Sixteen thin insulated wires enter the shoulder of a prosthetic arm through a 14 mm hole in an aluminium plate, which is 2 mm thick there. The milled edge would cut them in time, because the wearer's movements make them work against it. I need a lining for that hole.

The wires come from outside, turn into the hole and go on into an open well behind the plate. Most are threaded through before their plugs are fitted. Leave them as much of the hole as you can. The lining has to stay put when they are pulled from either side. There is free room on both sides of the plate. 12 a year.

A lining takes its thickness twice from the hole, so I keep the wall at 0.8 mm. The body is 13.8 mm outside, which drops into the hole with 0.2 mm of play for adhesive, and 12.2 mm stays open for the wires.

It is 2.5 mm long under its flange. That covers the plate's 2 mm and stands half a millimetre past the inner edge, so the wires don't touch metal there either. The flange, 15.6 mm across and 0.8 thick, stops it from being pulled inward, and the glue holds it the other way. The bore is chamfered by 0.3 mm on the outside, where the wires turn in.

PA12 is smooth enough for the insulation and doesn't conduct. At a dozen a year it is printed from powder, with no mould.

CAD program (CadQuery, mm):

```python
"""Well bush."""

import cadquery as cq

LEAD = 0.3  # lead-in chamfer
BUSH_WALL = 0.8
BUSH_PLAY = 0.2
WELL_HOLE = 14

hole = WELL_HOLE
length = 2.5

d = hole - BUSH_PLAY
bush = (
    cq.Workplane("XY")
    .circle(hole / 2 + BUSH_WALL)
    .extrude(BUSH_WALL)
    .faces("<Z")
    .workplane()
    .circle(d / 2)
    .extrude(length)
    .faces(">Z")
    .workplane()
    .hole(d - 2 * BUSH_WALL)
    .faces(">Z")
    .edges(cq.selectors.RadiusNthSelector(0))
    .chamfer(LEAD)
)

result = bush
```
